Visible neck of a reception robot, silver, 1,000 a year. It turns with the head, hides the mechanism and keeps dust out of the collar below.

Datum: the turning axis at the top face of the plate underneath; y runs fore and aft. Four M3 pillars stand at (±14, ±25) and are 30 high. A fork fills ±25 across and ±20 fore and aft; above 125 its side plates, 22 to 25 out, reach ±25. Near 110, gears reach 40 out on one side. From 115 up, their guard reaches 36 out and ±18.5 fore and aft, and a switch on the other side 38 out and ±13; both are in place before the neck.

The fixed collar has a 112 mm hole in a round well 145 across. The well's floor is 3 up, and screw heads on it reach 5.2. The head covers everything above 110.

When the head nods fully down, its lower front edge comes to about 60 ahead of the axis, 50 up. Keep 25 mm there for a finger. It is lowered over the fork.

The finger gap decides the section. A round neck wide enough for the gears would come too close to the nodding head. This one is oval, 95 wide and 68 deep, and leaves about 26 mm in front.

Its foot flares to a round 142 mm, so it turns freely in the 145 mm well and covers the 112 mm hole at every angle. It starts 7 mm up, 1.8 above the screw heads.

It is moulded in ABS and painted silver. Two shelves inside, front and rear, rest on the pillars and take M3 screws from above. They are 38 wide and 42 apart, so the fork's wider top passes too. The gears' guard is the tightest: its corners clear the bore by only about 1 mm as the neck is lowered. The halves of the mould meet at these shelves: one core forms the flare from below, the other the tube from above. The wall thins from 3.2 mm at the shelves to about 1.6 at the top, which gives both faces their draft.

CAD program (FreeCAD, mm):

```python
"""Neck sleeve. Heights count from the floor under the robot: the brief's datum lies at z = 790 (ADAPTER_TOP). The front is -y."""

import math
import FreeCAD as App
import Part
from FreeCAD import Vector

WALL = 3
THIN = 2.5
NECK_W, FLARE_D, FLARE_Z, NECK_TOP = 95, 142, 797, 900
NECK_DEPTH, NECK_FULL = 68, 0.3  # the neck is oval, which leaves about 26 for a finger under the chin at the end of the nod
FLARE = [(FLARE_Z + up, *(way * (size + share * (FLARE_D - size)) / 2 for way, size in ((1, NECK_W), (-1, NECK_DEPTH), (1, NECK_DEPTH))), NECK_FULL * (1 - share))
         for up, share in ((0, 1), (5, 0.81), (9, 0.6), (13, 0.4), (16.5, 0.19), (20, 0.05), (25, 0))]
ALLOY = 4
CLEAR = {3: 3.4, 4: 4.5, 5: 5.5, 6: 6.6, 8: 8.5}
HOUSING_Z = 737
HOUSING_H = 38
SHAFT_COLLAR = (28, 4)
SHAFT_FLANGE = (45, 7)
ADAPTER_Z = HOUSING_Z + HOUSING_H + SHAFT_COLLAR[1] + SHAFT_FLANGE[1]
ADAPTER_TOP = ADAPTER_Z + ALLOY
SLEEVE_POSTS, SLEEVE_POST_L = [(x, y) for x in (-14, 14) for y in (-25, 25)], 30
CHEEK_X = 22
CHEEK_W = 40


def tan(degrees):
    return math.tan(math.radians(degrees))


def squircle(z, a, low, high, full):
    """A closed outline between ellipse and rectangle at height z."""
    points = []
    for k in range(40):
        t = math.radians(81 + 9 * k)
        r = math.sqrt(2 / (1 + math.sqrt(1 - full * math.sin(2 * t) ** 2)))
        points.append(Vector(a * r * math.cos(t), r * math.sin(t) * (high if math.sin(t) > 0 else -low), z))
    curve = Part.BSplineCurve()
    curve.interpolate(Points=points, PeriodicFlag=True, Parameters=[float(k) for k in range(41)])
    return Part.Wire([curve.toShape()])


def grown(outline, by):
    a, low, high, full = outline
    return a + by, low - by, high + by, full


def loft(outlines):
    """A smooth solid through the outlines, of degree 8 at most."""
    return Part.makeLoft(outlines, True, False, False, 8)


def even(rows, count):
    """Rows at even steps, on curves that pass through the given ones and never overshoot them."""
    steps = [math.hypot(b[0] - a[0], b[1] - a[1]) for a, b in zip(rows, rows[1:])]
    rates = [[(v - u) / h for u, v in zip(a, b)] for a, b, h in zip(rows, rows[1:], steps)]
    slopes = [rates[0], *([2 * p * q / (p + q) if p * q > 0 else 0 for p, q in zip(a, b)] for a, b in zip(rates, rates[1:])), rates[-1]]
    out = []
    for i in range(count):
        s, k = i * sum(steps) / (count - 1), 0
        while k < len(steps) - 1 and s > steps[k]:
            s, k = s - steps[k], k + 1
        t, h = s / steps[k], steps[k]
        out.append([(1 + 2 * t) * (1 - t) ** 2 * a + t * (1 - t) ** 2 * h * p + t * t * (3 - 2 * t) * b + t * t * (t - 1) * h * q
                    for a, b, p, q in zip(rows[k], rows[k + 1], slopes[k], slopes[k + 1])])
    return out


def body(rows, count, wall=0.0, past=(0, 0)):
    """A smooth solid along z through rows. With wall: the room inside it. past: how far it runs on beyond each end."""
    rows, moved = even(rows, count), []
    for k, row in enumerate(rows):
        a, b = rows[max(k - 1, 0)], rows[min(k + 1, count - 1)]
        leans = [math.atan2(way * (b[i] - a[i]), b[0] - a[0]) for i, way in ((1, 1), (2, -1), (3, 1))]
        shift = wall * math.sin(sum(leans) / 3)
        insets = [(wall - shift * math.sin(lean)) / math.cos(lean) for lean in leans]
        moved.append([row[0] + shift, row[1] - insets[0], row[2] + insets[1], row[3] - insets[2], row[4]])
    for end, near, z in ((0, 1, rows[0][0] - past[0]), (-1, -2, rows[-1][0] + past[1])):
        t = (z - moved[end][0]) / (moved[end][0] - moved[near][0])
        moved[end] = [u + (u - v) * t for u, v in zip(moved[end], moved[near])]
    return loft([squircle(*row) for row in moved])


SHELF_UNDER = ADAPTER_TOP + SLEEVE_POST_L


def neck_outline(z, inset=0):
    return squircle(z, *grown(FLARE[-1][1:], -inset))


def flare(wall=0, past=0):
    """The round foot of the neck as a solid, or the room that lies one wall inside it."""
    return body(FLARE, 12, wall, (past, 0))


foot = FLARE[-1][0]
lean = (NECK_TOP - foot) * tan(0.6)
sleeve = flare().fuse(loft([neck_outline(foot), neck_outline(NECK_TOP, lean)]))
below = Part.makeCylinder(FLARE_D, SHELF_UNDER - FLARE_Z + 1, Vector(0, 0, FLARE_Z - 1))
sleeve = sleeve.cut(flare(THIN, 1).common(below))
sleeve = sleeve.cut(loft([neck_outline(SHELF_UNDER, WALL + 0.2), neck_outline(NECK_TOP, WALL + 0.2 - lean)]))

# two shelves for its screws
shelf_w, gap = 2 * CHEEK_X - 6, CHEEK_W + 2
shelves = Part.makeBox(shelf_w, NECK_DEPTH, THIN, Vector(-shelf_w / 2, -NECK_DEPTH / 2, SHELF_UNDER))
shelves = shelves.cut(Part.makeBox(NECK_W, gap, THIN, Vector(-NECK_W / 2, -gap / 2, SHELF_UNDER)))
shelves = shelves.common(Part.Face(neck_outline(SHELF_UNDER, WALL / 2)).extrude(Vector(0, 0, THIN)))
for x, y in SLEEVE_POSTS:
    shelves = shelves.cut(Part.makeCylinder(CLEAR[3] / 2, THIN, Vector(x, y, SHELF_UNDER)))

result = sleeve.fuse(shelves).removeSplitter()
Part.show(result)
```
